A 6 mm stay rod has to slide and tilt at the side of a desk tray, and this piece guides it. It turns in a 10 mm hole in a 4 mm steel plate. Behind the plate, the wooden panel has a pocket 18 mm across and 5 mm deep for whatever retains it.

With the plate's front face as datum, the rod's axis is 7.5 mm out and crosses the pivot's axis at right angles. The rod swings through about 54° as the lid opens. At the end of travel, a buffer ring of 12 mm outside and 6 mm inside diameter is pulled against the piece and needs a flat seat square to the rod. That pull is 1,630 N when somebody leans on the lid, and about 2,500 N for a push at a corner. 8,000 a year, indoors.

A square bar gives the buffer its flat seat without any milling, so I start from 12 mm square free-cutting steel and turn one end down. The head stays 12 x 12 mm and 15 mm long, with a 6.6 mm cross bore at mid-height, 0.3 mm clear all round the rod.

The spigot is 9.9 mm in the 10 mm hole and 8 mm long, so it reaches 4 mm into the 5 mm pocket. An E-clip in an 8 mm groove behind the plate holds it, with 0.3 mm of end play so that it turns freely.

The rod's pull bends the spigot at the plate's face: 1,630 x 7.5 over 95 mm³ is 128 MPa, and a corner push brings 197 MPa. After turning and cross drilling it is tumbled and blackened.

The part in CadQuery (millimetres):

```python
"""Swivel. Turns in the anchor plate, held by an E-clip behind it; the stay rod slides through its square head, the buffer's seat."""

import cadquery as cq

FITTING_T = 4
SWIVEL_W = 12
SWIVEL_H = 7.5
SWIVEL_BORE = 6.6
PIVOT_D = 10
SPIGOT_D = 9.9
SPIGOT_L = 8
CLIP_D = 8
CLIP_GROOVE = 1.05
CLIP_Z = FITTING_T + 0.3

clip_groove = (
    cq.Workplane("XY", origin=(0, 0, -CLIP_Z))
    .circle(PIVOT_D / 2)
    .circle(CLIP_D / 2)
    .extrude(-CLIP_GROOVE)
)

swivel = (
    cq.Workplane("XY")
    .box(SWIVEL_W, SWIVEL_W, 2 * SWIVEL_H, centered=(True, True, False))
    .faces("<Z")
    .workplane(centerOption="CenterOfBoundBox")
    .circle(SPIGOT_D / 2)
    .extrude(SPIGOT_L)
    .cut(clip_groove)
    .faces(">Y")
    .workplane(centerOption="CenterOfBoundBox")
    .hole(SWIVEL_BORE)
)

result = swivel
```
